The last gear of a servo is also its output shaft: 2.48 N m at stall, splashed at its outer end. Datum: its underside on the axis, z up, mm.

- Driving pinion: 13 teeth, module 0.5, 20°, shift +0.2, axis 11.6 away, teeth from z = 0.95 to 4. Ratio 2.6 : 1. On top of it, from z = 4, turns a wheel 15.7 across.
- Two 6 × 10 × 2.5 ball bearings. The lower, z = 0 to 2.5, has a fixed inner ring on a post reaching z = 2.4. The upper, z = 6.35 to 8.85, has a fixed outer ring. You slide into the free rings.
- O-ring, 6 bore, z = 8.85 to 10.
- Sensor blade, 4 × 1.5, up the axis from z = 2.5 to 5; turn it without thrust or noticeable play.
- Horn: 25-tooth spline, 5.9 across, usable from z = 10.8 to about 15, and an M3 screw that enters 5.

100,000 a year.

Teeth, spline and a blind slot on one axis suit metal injection moulding, with little left to cut. Stainless 420 resists splashes and hardens right through, which the teeth need at 2.48 / 0.00839 = 296 N.

There are 34 teeth in a 3 mm wheel, which ends at z = 3.7, under the passing wheel. Moulded roots can have a 0.25 mm fillet, which lowers their stress.

The lower bearing sits in the underside, close to the mesh. A relief 0.2 mm deep keeps the gear off the fixed inner ring. A 6.8 mm collar ends 0.15 mm below the upper bearing. Both seats are ground after hardening for a sliding fit: 5.994 mm on the shaft and 10.005 mm in the hub.

The slot is 1.52 mm wide, for 0.02 mm of play, and ends 0.5 mm above the blade. The M3 hole stops over 2 mm above it. At the spline's root, 5.35 mm with a 3 mm thread inside, stall torque gives about 92 MPa in shear.

The slot is 5.4 mm long, because its ends are round. The blade is cut from a 4 mm round, so its corners stand 3.71 mm apart. In a 4.8 mm slot the straight sides would be only 4.8 - 1.52 = 3.28 mm long, and the round ends would foul each corner by 0.02 mm. At 5.4 mm the sides are 3.88 mm long, and 0.7 mm of collar is left at each end.

CAD program (CadQuery, mm):

```python
"""Output gear."""

import math
import cadquery as cq

LEAD_IN = 0.3
SMALL_LEAD_IN = 0.1  # on the finer bores and edges


class Teeth:
    """Involute spur teeth."""

    def __init__(self, module, count, shift, topped=0, pressure_angle=20, backlash=0.02, root_fillet=0):
        self.module = module
        self.count = count
        self.shift = shift
        self.topped = topped  # off the tip diameter
        self.pressure_angle = pressure_angle
        self.backlash = backlash  # off each tooth
        self.root_fillet = root_fillet  # of moulded teeth; a hob leaves its own

    @property
    def tip_d(self):
        return round(self.module * (self.count + 2 + 2 * self.shift) - self.topped, 2)

    @property
    def root_d(self):
        return self.module * (self.count - 2.5 + 2 * self.shift)


OUTPUT_TEETH = Teeth(0.5, 34, -0.5, topped=0.2, root_fillet=0.25)
HUB_D, HUB_H, OUTPUT_WHEEL_T, TOOTH_CHAMFER = 12.6, 0.7, 3, 0.2
COLLAR_D, COLLAR_H = 6.8, 6.2
SPLINE_D, SPLINE_ROOT, SPLINE_TEETH, SPLINE_FROM = 5.9, 5.35, 25, 10  # standard 25T servo spline
SPLINE_LAND, SPLINE_CHAMFER, SPLINE_RUN_OUT, OUTPUT_H = 0.2, 0.55, 0.8, 15.1
HORN_THREAD, HORN_PITCH, HORN_THREAD_L, HORN_DRILL_L, HORN_SINK = 3, 0.5, 5, 6.5, 3.8  # M3 horn screw
RELIEF_D, RELIEF_H = 8.6, 0.2  # clears the inner ring
SLOT_L, SLOT_W, SLOT_EYE, SLOT_TOP = 5.4, 1.52, 2.4, 5.5  # slides over the potentiometer's blade without thrust; the straight sides reach past the blade's corners
BEARING_BORE = 6
BEARING_D = 10
BEARING_T = 2.5
JOURNAL_D, RING_SEAT_D = BEARING_BORE - 0.006, BEARING_D + 0.005  # g5 and H6


def polar(radius, angle):
    return radius * math.cos(angle), radius * math.sin(angle)


def gear_prism(teeth, height):
    """All teeth of a gear, the first one on +x."""
    pressure = math.radians(teeth.pressure_angle)
    pitch_r, root_r, tip_r = teeth.module * teeth.count / 2, teeth.root_d / 2, teeth.tip_d / 2
    base_r = pitch_r * math.cos(pressure)
    thickness = teeth.module * (math.pi / 2 + 2 * teeth.shift * math.tan(pressure)) - teeth.backlash

    def half_angle(radius):
        roll = math.acos(min(base_r / radius, 1))
        return thickness / (2 * pitch_r) + math.tan(pressure) - pressure - math.tan(roll) + roll

    foot_r = max(base_r, root_r)
    mid_r = (foot_r + tip_r) / 2
    foot, mid, tip = half_angle(foot_r), half_angle(mid_r), half_angle(tip_r)
    step = 2 * math.pi / teeth.count

    outline = cq.Workplane("XY").moveTo(*polar(root_r, -foot))
    for k in range(teeth.count):
        a = k * step
        outline = (
            outline.lineTo(*polar(foot_r, a - foot))
            .threePointArc(polar(mid_r, a - mid), polar(tip_r, a - tip))
            .threePointArc(polar(tip_r, a), polar(tip_r, a + tip))
            .threePointArc(polar(mid_r, a + mid), polar(foot_r, a + foot))
            .lineTo(*polar(root_r, a + foot))
            .threePointArc(polar(root_r, a + step / 2), polar(root_r, a + step - foot))
        )
    prism = outline.close().extrude(height)
    if teeth.root_fillet:
        prism = (
            prism.edges("|Z")
            .filter(lambda e: math.hypot(e.Center().x, e.Center().y) < root_r + 0.01)
            .fillet(teeth.root_fillet)
        )
    return prism


def spline_points():
    step = 2 * math.pi / SPLINE_TEETH
    land = SPLINE_LAND / SPLINE_D
    tooth = [(SPLINE_ROOT, land / 2 - step / 2), (SPLINE_D, -land), (SPLINE_D, land), (SPLINE_ROOT, step / 2 - land / 2)]
    return [polar(d / 2, k * step + angle) for k in range(SPLINE_TEETH) for d, angle in tooth]


def edges_at(z, reach):
    """Selects the edges lying at that height, no further than reach from the axis."""
    return cq.selectors.BoxSelector((-reach, -reach, z - 0.05), (reach, reach, z + 0.05), boundingbox=True)


def output_body(shaft_d, seat_d):
    """Wheel, shaft and spline, with the two bearing seats at the given sizes."""
    tip_cone = cq.Solid.makeCone(SPLINE_D / 2 - SPLINE_CHAMFER + OUTPUT_H, SPLINE_D / 2 - SPLINE_CHAMFER, OUTPUT_H)
    spline = (
        cq.Workplane("XY", origin=(0, 0, SPLINE_FROM))
        .polyline(spline_points())
        .close()
        .extrude(OUTPUT_H - SPLINE_FROM)
        .intersect(cq.Workplane(obj=tip_cone))
    )
    wheel = (
        cq.Workplane("XY", origin=(0, 0, HUB_H))
        .circle(OUTPUT_TEETH.tip_d / 2 + 0.1)
        .extrude(OUTPUT_WHEEL_T)
        .edges("%CIRCLE")
        .chamfer(TOOTH_CHAMFER + 0.1)
        .intersect(gear_prism(OUTPUT_TEETH, COLLAR_H))
    )
    shaft = (
        cq.Workplane("XZ")
        .polyline([
            (0, 0),
            (shaft_d / 2, 0),
            (shaft_d / 2, SPLINE_FROM),
            (SPLINE_ROOT / 2 - 0.05, SPLINE_FROM + SPLINE_RUN_OUT),  # leads the bearing and the shaft ring on
            (0, SPLINE_FROM + SPLINE_RUN_OUT),
        ])
        .close()
        .revolve(360, (0, 0, 0), (0, 1, 0))
    )
    slot = (
        cq.Workplane("XY")
        .slot2D(SLOT_L, SLOT_W)
        .extrude(SLOT_TOP)
        .union(cq.Workplane("XY").circle(SLOT_EYE / 2).extrude(SLOT_TOP))
    )
    return (
        cq.Workplane("XY")
        .circle(HUB_D / 2)
        .extrude(HUB_H)
        .faces("<Z")
        .edges()
        .chamfer(LEAD_IN)
        .union(wheel)
        .union(cq.Workplane("XY").circle(COLLAR_D / 2).extrude(COLLAR_H))
        .edges(edges_at(HUB_H + OUTPUT_WHEEL_T, COLLAR_D / 2 + 0.1))
        .fillet(LEAD_IN)
        .union(shaft)
        .union(spline)
        .cut(cq.Workplane("XY").circle(seat_d / 2).extrude(BEARING_T))
        .edges(edges_at(0, seat_d / 2 + 0.1))
        .chamfer(LEAD_IN)
        .cut(cq.Workplane("XY").circle(RELIEF_D / 2).extrude(BEARING_T + RELIEF_H))
        .cut(slot)
        .edges(edges_at(BEARING_T + RELIEF_H, SLOT_L / 2 + 0.1))
        .chamfer(2 * SMALL_LEAD_IN)
    )


core = HORN_THREAD - HORN_PITCH
drill = (
    cq.Workplane("XZ")
    .polyline([
        (0, OUTPUT_H),
        (core / 2, OUTPUT_H),
        (core / 2, OUTPUT_H - HORN_DRILL_L),
        (0, OUTPUT_H - HORN_DRILL_L - 0.3 * core),
    ])
    .close()
    .revolve(360, (0, 0, 0), (0, 1, 0))
)

result = (
    output_body(JOURNAL_D, RING_SEAT_D)
    .faces(">Z")
    .workplane(origin=(0, 0, OUTPUT_H))
    .cskHole(HORN_THREAD, HORN_SINK, 90, depth=HORN_THREAD_L)
    .cut(drill)
)
```
